Copper contact fingers lose force as they age warm. This spring backs up the eleven fingers of one connector pole. Coordinates: x from the busbar's middle, y from the mounting face (rack negative), z from mid-height.

- Six outer fingers, 3.1 wide at 4.4 pitch with 1.3 gaps; backs at x 6.75, from y 7 to -17.
- Five inner fingers, 3.8 wide at 5.1 pitch; backs at x 4.4 near y -11.5, reached through those gaps.
- Press each finger with 1.5 N or more while the busbar holds it 0.85 mm outward.
- The tail is trapped between the outer leaf and a copper bar whose face is at x 10, in a rebate ending at y 26.4, cut as deep as the tail needs. Two 2.5 mm pins at y 24, z ±9 locate it.
- Carry no main current.
- Housing wall at x 8 ahead of y 2.
- Quantity: 100,000 a year.

Stainless spring steel 301, 0.6 mm thick, holds its force where copper relaxes. One progressive-die part serves both rows. Six tines 1.7 mm wide bear on the outer fingers at y = -13. Five tines 0.9 mm wide turn inward at y = -4 and pass through the 1.3 mm gaps, with 0.2 mm free on each side, to the inner fingers.

The tail ends at y = 26.1, 0.3 mm short of the rebate's step, so the pins alone place it. Lying in the rebate, it leaves the copper faces behind it to touch directly. Bends have an inside radius of 2.4 mm, four thicknesses.

The die bends the spring 6 degrees further than its fitted shape, which gives the preload. That is about 1.7 mm at the tines, and the busbar adds some 0.6 mm. At about 1.8 N/mm for each tine, the shared body included, I estimate 4 N on each finger with both rows open, still to be tested. All tines share one body, which gives more than the tines do, so when the inner row opens it takes over a third of the force off the outer row. The test must therefore measure the outer row with both rows open.

The model, in FreeCAD:

```python
"""Helper spring."""

import FreeCAD as App
import Part
from FreeCAD import Vector
from math import cos, copysign, radians, sin, tan

NOSE_L = 28
BAR_T = 6
BAR_X = 13
PIN_D = 2.5
PIN_Y = 24
PIN_PITCH = 18
LEAF_T = 1.5
LEAF_R = 1.5
FINGERS = (6, 5)
FINGER_W = (3.1, 3.8)
FINGER_GAP = 1.3
LEAF_END, CONTACT_Y = (49, 51), (-21.4, -15.5)  # the inner row wipes 6 at the least
JOG_Y, JOG_ANGLE = (14.5, 19.2), 25
BEAM_X = ((6, 6), (4.1, 3.6))  # at the jog and at the knee
RAMP, FLARE, TIP_X = (57, 12), (42, 30), (4.1, 3.5)  # the cut tips lie out of the busbar's way
FREE_GAP = 4.6  # drawn unmated, at its widest: on the busbar an outer finger presses with 5 N and an inner with 8 N
HELPER_T, HELPER_R, HELPER_END, HELPER_JOG, HELPER_ANGLE, HELPER_X = 0.6, 2.4, 26.1, 9.5, 30, 7.3
TINE_W, TINE_ROOT, TINE_BEND, TINE_TIP = (1.7, 0.9), -2.5, -4, (-13, -11.5)
STACK_X = BAR_X - BAR_T / 2
PINS = [(PIN_Y, j * PIN_PITCH / 2) for j in (-1, 1)]
FINGER_PITCH = [width + FINGER_GAP for width in FINGER_W]
HELPER_W, TINE_GAP = (FINGERS[0] - 1) * FINGER_PITCH[0] + TINE_W[0], FINGER_PITCH[0] - TINE_W[0]
TINES = [(k - (FINGERS[1] - 1) / 2) * FINGER_PITCH[0] for k in range(FINGERS[1])]  # heights of the short ones


def formed(line, thickness, radius):
    """The edge view of a strip bent along line."""
    points = [Vector(x, y, 0) for x, y in line]
    runs = [(b - a).normalize() for a, b in zip(points, points[1:])]
    normals = [Vector(-run.y, run.x, 0) for run in runs]
    left, right = [], []  # start, middle and end of each bend's arc on either side
    for corner, run, n0, n1 in zip(points[1:-1], runs, normals, normals[1:]):
        bend = copysign(radius + thickness / 2, -run.dot(n1))  # positive to the left
        centre = corner + (n0 + n1) * (bend / (1 + n0.dot(n1)))
        for side, offset in ((left, thickness / 2), (right, -thickness / 2)):
            side.append([centre + n * (offset - bend) for n in (n0, (n0 + n1).normalize(), n1)])

    start, end = normals[0] * (thickness / 2), normals[-1] * (thickness / 2)
    first, last = points[0] + start, points[-1] + end
    edges = []
    here = first
    for a, middle, b in left:
        edges += [Part.LineSegment(here, a), Part.Arc(a, middle, b)]
        here = b
    edges.append(Part.LineSegment(here, last))
    here = points[-1] - end
    edges.append(Part.LineSegment(last, here))
    for a, middle, b in reversed(right):
        edges += [Part.LineSegment(here, b), Part.Arc(b, middle, a)]
        here = a
    last = points[0] - start
    edges += [Part.LineSegment(here, last), Part.LineSegment(last, first)]
    return Part.Face(Part.Wire([edge.toShape() for edge in edges]))


def leaf_line(i):
    """Corners of the middle line of leaf i, from its rear end to the fingers' tips."""
    root, (heel, knee) = STACK_X - (i + 0.5) * LEAF_T, BEAM_X[i]
    ramp, flare, radius = radians(RAMP[i]), radians(FLARE[i]), LEAF_R + LEAF_T / 2
    reach, lean = radius / cos((ramp + flare) / 2), (ramp - flare) / 2  # from the crest's centre to its corner
    x, y = (FREE_GAP + LEAF_T) / 2 + radius - reach * cos(lean), CONTACT_Y[i] + reach * sin(lean)
    tip = TIP_X[i] + LEAF_T / 2 * cos(flare)
    return [(root, LEAF_END[i]), (root, JOG_Y[i]), (heel, JOG_Y[i] - (root - heel) / tan(radians(JOG_ANGLE))),
            (knee, y + (knee - x) / tan(ramp)), (x, y), (tip, y - (tip - x) / tan(flare))]


def helper_line(i):
    """Corners of the helper spring's middle line, from its tail to the tip of a tine that bears on the back of leaf i."""
    root, (heel, knee) = STACK_X + HELPER_T / 2, leaf_line(i)[2:4]
    line = [(root, HELPER_END), (root, HELPER_JOG), (HELPER_X, HELPER_JOG - (root - HELPER_X) / tan(radians(HELPER_ANGLE)))]
    tip = heel[0] + (knee[0] - heel[0]) * (TINE_TIP[i] - heel[1]) / (knee[1] - heel[1]) + (LEAF_T + HELPER_T) / 2
    if i:  # a short tine is bent in from the plane of the long ones
        (x0, y0), (x1, y1) = helper_line(0)[-2:]
        line.append((x0 + (x1 - x0) * (TINE_BEND - y0) / (y1 - y0), TINE_BEND))
    return [*line, (tip, TINE_TIP[i])]


def make_helper_spring():
    # Its tail lies in the bar's rebate, out of the current's way, and the outer leaf traps it there
    profile = formed(helper_line(0), HELPER_T, HELPER_R)
    spring = profile.translated(Vector(0, 0, -HELPER_W / 2)).extrude(Vector(0, 0, HELPER_W))
    gaps = []
    for z in TINES:
        gap = Part.makeBox(BAR_X, NOSE_L, TINE_GAP, Vector(0, TINE_ROOT - NOSE_L, z - TINE_GAP / 2))
        along_x = [edge for edge in gap.Edges if edge.BoundBox.XLength > BAR_X / 2]
        gaps.append(gap.makeFillet(HELPER_T / 2, along_x))
    spring = spring.cut(gaps)
    profile = formed(helper_line(1), HELPER_T, HELPER_R)
    tine = profile.translated(Vector(0, 0, -TINE_W[1] / 2)).extrude(Vector(0, 0, TINE_W[1]))
    spring = spring.fuse([tine.translated(Vector(0, 0, z)) for z in TINES])
    pins = [Part.makeCylinder(PIN_D / 2, BAR_X, Vector(0, y, z), Vector(1, 0, 0)) for y, z in PINS]
    return spring.cut(pins).removeSplitter()


result = make_helper_spring()
Part.show(result)
```
